A display sits on the ledge of a loose collar, and the collar in a robot's cover, both from outside. Both must be held from inside without rattling, although the parts vary by a tenth or two.

Take the inside face of the cover's seat as datum, with u across, v up the slope and depth measured inward, all from the display's centre. The seat has an opening of 41.6 x 35.1 mm and is flat for at least 5 mm beyond it above and below. Four standoffs with M2 threads, 3 deep, stand at u ±15, v ±11; they end at a depth of 0.4. A wire header, 17.9 wide, fills v −8 to −2 and reaches a depth of 5.4. Its leads must stay free.

The robot is rammed and dropped. We build 200 a year, one of these in each.

Because the standoffs end 0.4 mm past the seat, a flat plate screwed to them would never touch the cover. I use that gap and make the plate a spring. It is 1.6 thick and 49 x 42.5 outside, with two small pads, 4 x 2, above and below the opening at v ±19.75. The pads are 0.8 high, so tightening the screws bends the plate by 0.4 and draws display and collar into their seats. A tenth or two of variation changes the pull but does not free it.

The plate screws tight to all four standoffs with M2 x 4 screws, which reach 2.4 into the threads. A window of 22 x 26 clears the header and its leads.

It is printed flat and solid in PETG, so that the layers lie along the bending. How much of the pull remains after months of bending needs a test.

CAD program (build123d, mm):

```python
"""Screen retainer. Screwed tight to the screen; its two pads bend it against the cover, which draws screen and collar into their seats.

z = 0 is the plate's inner face, at a depth of 2 from the cover's seat; z points outward, to the cover.
"""

from build123d import *

small_clear = 2.4
screen_w = 45
screen_l = 38.5
screen_r = 11.3
screen_depth = 3.4
seat_depth = 3
retainer_t, retainer_bend = 1.6, 0.4
screen_screws = [(u, v) for u in (-15, 15) for v in (-11, 11)]
UP = (Align.CENTER, Align.CENTER, Align.MIN)


def screen_outline(grow, z):
    with BuildSketch(Plane.XY.offset(z)) as outline:
        RectangleRounded(screen_w + 2 * grow, screen_l + 2 * grow, screen_r + grow)
    return outline.sketch


with BuildPart() as retainer:
    extrude(screen_outline(2, 0), retainer_t)
    with BuildSketch():
        RectangleRounded(22, 26, 3)
        with Locations(*screen_screws):
            Circle(small_clear / 2)
    extrude(amount=retainer_t, mode=Mode.SUBTRACT)
    with Locations((0, 0, retainer_t)), GridLocations(1, screen_l + 1, 1, 2):
        Box(4, 2, screen_depth - seat_depth + retainer_bend, align=UP)

result = retainer.part
```
